Each drive wheel of a 22 kg indoor robot needs a short shaft between its motor coupling and the wheel. We need 60 a year.

Positions run outward from the shaft's inner end:
- Coupling: bore 12 mm, covers 0 to 15 mm, one M4 set screw at 9 mm.
- Two 6001 bearings (12 x 28 x 8) at 18 to 26 and 34 to 42 mm. Their outer rings are held apart by the housing.
- Wheel hub: bore 12 mm, from 46 to 62.5 mm, with a slot for a 4 x 4 x 12 key to DIN 6885. The tyre's middle plane is at 45 mm and its radius is 75 mm.
- Torque: 6 N m peak, both ways.
- Wheel load: 250 N radial, with 50 N sideways at the tread.
- The wheel must come off from outside.

Torque and a side load at the tread settle this shaft. The 50 N at 75 mm radius bends it with 3.75 N m, and 250 N acting 7 mm outside the outer bearing's middle adds 1.75. Together that is about 32 MPa of bending in 12 mm steel. The 6 N m of torque adds 18 MPa of shear, which makes an equivalent stress of about 45 MPa, so C45 needs no hardening.

It is turned from bar. Both bearing seats are cut in one chucking, so they run true to each other. A 16 mm collar from 42 to 46 mm separates the outer bearing from the wheel. A circlip groove, 11.5 mm in diameter and ending at 18 mm, holds the other bearing.

A flat 5 mm from the centre takes the coupling's screw. The keyway is 2.5 mm deep; at 6 N m the key carries 1,000 N, about 83 MPa on the hub's side.

The shaft is 62 mm long, 0.5 mm short of the hub's face, so a washer on the M4 end thread clamps the wheel and not the shaft.

The part in CadQuery (millimetres):

```python
"""Axle."""

import cadquery as cq

SHEET = 3  # brackets and plates
LEAD_IN = 0.5  # chamfer on seats and shaft ends
AXLE_D = 12
MOTOR_X = 124
BRACKET_SPAN = 42
HOUSING_X = MOTOR_X + BRACKET_SPAN
AXLE_X, AXLE_COLLAR_X, HUB_X, HUB_END_X = 145, 187, 191, 207.5
KEY, KEY_X, KEY_DEPTH = (4, 12), 199, 2.5  # DIN 6885 A 4 x 4 x 12
CLIP_GROOVE_D = 11.5
CLIP_GROOVE_W = 1.1

AXLE_END = HUB_END_X - 0.5 - AXLE_X
AXLE_GROOVE = HOUSING_X - SHEET - AXLE_X - CLIP_GROOVE_W
AXLE_FLAT, AXLE_FLAT_L, AXLE_TAP = 5, 13, 12
AXLE_PROFILE = [(AXLE_D - 1, 0), (AXLE_D, LEAD_IN), (AXLE_D, AXLE_COLLAR_X - AXLE_X), (16, AXLE_COLLAR_X - AXLE_X), (16, HUB_X - AXLE_X), (AXLE_D, HUB_X - AXLE_X),
                (AXLE_D, AXLE_END - LEAD_IN), (AXLE_D - 1, AXLE_END)]

clip_groove = (
    cq.Workplane("XY", origin=(0, 0, AXLE_GROOVE))
    .circle(10)
    .circle(CLIP_GROOVE_D / 2)
    .extrude(CLIP_GROOVE_W)
)
flat = cq.Workplane("XY", origin=(0, AXLE_FLAT + 2, 0)).box(AXLE_D, 4, AXLE_FLAT_L, centered=(True, True, False))
keyway = (
    cq.Workplane(cq.Plane((0, AXLE_D / 2 - KEY_DEPTH, KEY_X - AXLE_X), (0, 0, 1), (0, 1, 0)))
    .slot2D(KEY[1], KEY[0])
    .extrude(KEY[0])
)

axle = (
    cq.Workplane("XZ")
    .polyline([(0, 0), *[(d / 2, z) for d, z in AXLE_PROFILE], (0, AXLE_END)])
    .close()
    .revolve(360, (0, 0, 0), (0, 1, 0))
    .cut(clip_groove)
    .cut(flat)  # for the coupling's set screw
    .cut(keyway)
    .faces(">Z")
    .workplane(origin=(0, 0, AXLE_END))
    .hole(4, AXLE_TAP)  # tapped
)

result = axle
```
